The vertical pivot of a swinging road broom is a 45 mm tube that has to be tied to a 50 mm square post, whose centre is 60 mm ahead of the tube's. Two equal pieces do this, 130 mm apart in height. The post stands against a cross beam on its front face, and the lower piece lies within that beam's height. Each takes up to 7.5 kN sideways when the broom strikes a kerb, and about 5 kN fore and aft from the broom's weight and jolts. Sixty pieces are wanted a year.

A plate butted against the post would hang on one 50 mm seam. I cut a fork instead, whose two prongs go round the post, so that three walls are welded. The prongs are 14.5 mm wide and lie along 38 mm of the post, which brings the seam, round the post's 12 mm corners, to roughly 116 mm. They end 12 mm short of the post's front face, where the beam begins, so the same plate fits at either height and the welder still reaches the corner.

The plate is 10 mm S355, laser-cut. Sideways, 7.5 kN acts 35 mm from the post's rear wall, and across the 80 mm width there that makes 25 MPa. Behind the tube the outline narrows to 31 mm from its centre and is rounded, which leaves about 8 mm round the hole. The hole has 0.3 mm of play. That is enough to slide the plates onto the tube and square it up before welding, but not enough for every post: rolled square tube may be 0.5 mm oversize, and with 6 mm walls its corners may be as tight as 9.6 mm in radius. A fork with 0.3 mm of play and 12 mm corners could be 0.2 mm too narrow, and jam on the corners. So the fork is 51 mm wide, with corners of 9 mm radius. Round a post of nominal size that leaves 0.5 mm at each wall and 2 mm at the corners, which the weld has to bridge.

The model, in OpenSCAD:

```openscad
// King ear. Its fork goes round the post, and is welded to three of its walls.

$fn = 96;

WELD_GAP = 0.3;  // play of a piece that is put through a cut hole and welded
TUBE_D = 45;
KING_Y = -1415;
BEAM_Y = -1525;
BEAM_W = 50;
BEAM_WALL = 6;
STUMP_W = 50;
STUMP_Y = BEAM_Y + BEAM_W / 2 + STUMP_W / 2;
EAR_T = 10;
EAR_R = 31;
EAR_PRONG = 15;
FORK_PLAY = 1;  // the post is rolled tube, which may be 0.5 oversize
FORK_R = 9;  // the post's corners may be as tight as 9.6

half = STUMP_W / 2 + EAR_PRONG;
post_y = STUMP_Y - KING_Y;

function xy(p) = [p[0], p[1]];
function unit(v) = v / norm(v);

// The points of a corner at p, between its neighbours a and b, with radius r.
function corner(a, p, b, r) =
    r == 0 ? [p] :
    let (
        u = unit(a - p),
        v = unit(b - p),
        h = acos(u * v) / 2,
        centre = p + unit(u + v) * r / sin(h),
        start = p + u * r / tan(h) - centre,
        from = atan2(start[1], start[0]),
        sweep = sign(cross(p - a, b - p)) * (180 - 2 * h),
        n = ceil($fn * abs(sweep) / 360)
    )
    [for (i = [0:n]) let (t = from + sweep * i / n) centre + r * [cos(t), sin(t)]];

// A polygon with round corners; a point's third number is its own radius.
module outline(points) {
    n = len(points);
    polygon([
        for (i = [0:n - 1])
            each corner(xy(points[(i + n - 1) % n]), xy(points[i]),
                        xy(points[(i + 1) % n]), points[i][2])
    ]);
}

// A whole outline from its half on the +x side.
function mirrored(side) = concat(
    side,
    [for (i = [len(side) - 1:-1:0]) [-side[i][0], side[i][1], side[i][2]]]
);

module rounded_square(size, r) {
    offset(r = r) square(size - 2 * r, center = true);
}

linear_extrude(height = EAR_T, center = true)
    difference() {
        outline(mirrored([
            [half, post_y - STUMP_W / 2 + 2 * BEAM_WALL, 10],
            [half, post_y + STUMP_W / 2, 0],
            [EAR_R, EAR_R, EAR_R - 2]
        ]));
        translate([0, post_y]) rounded_square(STUMP_W + FORK_PLAY, FORK_R);
        circle(d = TUBE_D + WELD_GAP);
    }
```
